Sheet-metal tiers close the front of an oil-filled tank. When a tier is up, oil and seals push its foot outward, and pairs of hooks must hold it to the wall inside it.

- One hook sits on the outer face of the inner wall and one on the inner face of the tier. One design must serve both places.
- The two faces are 8.96 mm apart.
- The tier rises straight into engagement and drops straight out of it.
- Measured from the tier's foot, a pair may reach up to 22 mm; a seal begins above that.
- Along the front the pairs stand 290 mm apart. With an estimated 0.55 N/mm from oil and seals, each holds 160 N.
- The gap at the seal may open by less than 0.5 mm.
- The sheets are 3 mm mild steel, in mineral oil.
- Ten pairs per machine, 1000 pieces a year.

Two equal hooks, one upside down, must interlock in a gap of 8.96 mm. Each is a 60 mm length sawn from 13 x 8 mm flat bar of S235, which welds to the tank sheets. A rebate 4.6 mm deep and 8 mm high is milled along it and leaves a tongue 3.4 mm thick.

In the gap one tongue slides behind the other with 0.24 mm of play, about half of what the seal may open. A pair is 19 mm high, so it stays under the seal.

The tongues overlap by 7 mm. Each has a 2 mm bevel on its holding side, which draws in a tier that arrives slightly bowed. Flat contact remains over 3 mm of height.

At the tongue's root, 160 N x 6 mm / 116 mm³ gives 8 N/mm², so mild steel is ample. Rebate and bevel are cut in one set-up, which suits 1000 pieces a year.

The model, in FreeCAD:

```python
"""Tier hook."""

import FreeCAD as App
import Part
from FreeCAD import Vector

HOOK = dict(length=60, t=8, h=13, base=5, tongue=3.4, lead=2)

x = -HOOK["length"] / 2
y = HOOK["t"] - HOOK["tongue"]

# L-shaped section with the lead-in chamfer on the tongue
profile = Part.makePolygon([
    Vector(x, 0, 0),
    Vector(x, HOOK["t"], 0),
    Vector(x, HOOK["t"], HOOK["h"]),
    Vector(x, y + HOOK["lead"], HOOK["h"]),
    Vector(x, y, HOOK["h"] - HOOK["lead"]),
    Vector(x, y, HOOK["base"]),
    Vector(x, 0, HOOK["base"]),
    Vector(x, 0, 0),
])

result = Part.Face(profile).extrude(Vector(HOOK["length"], 0, 0))
Part.show(result)
```
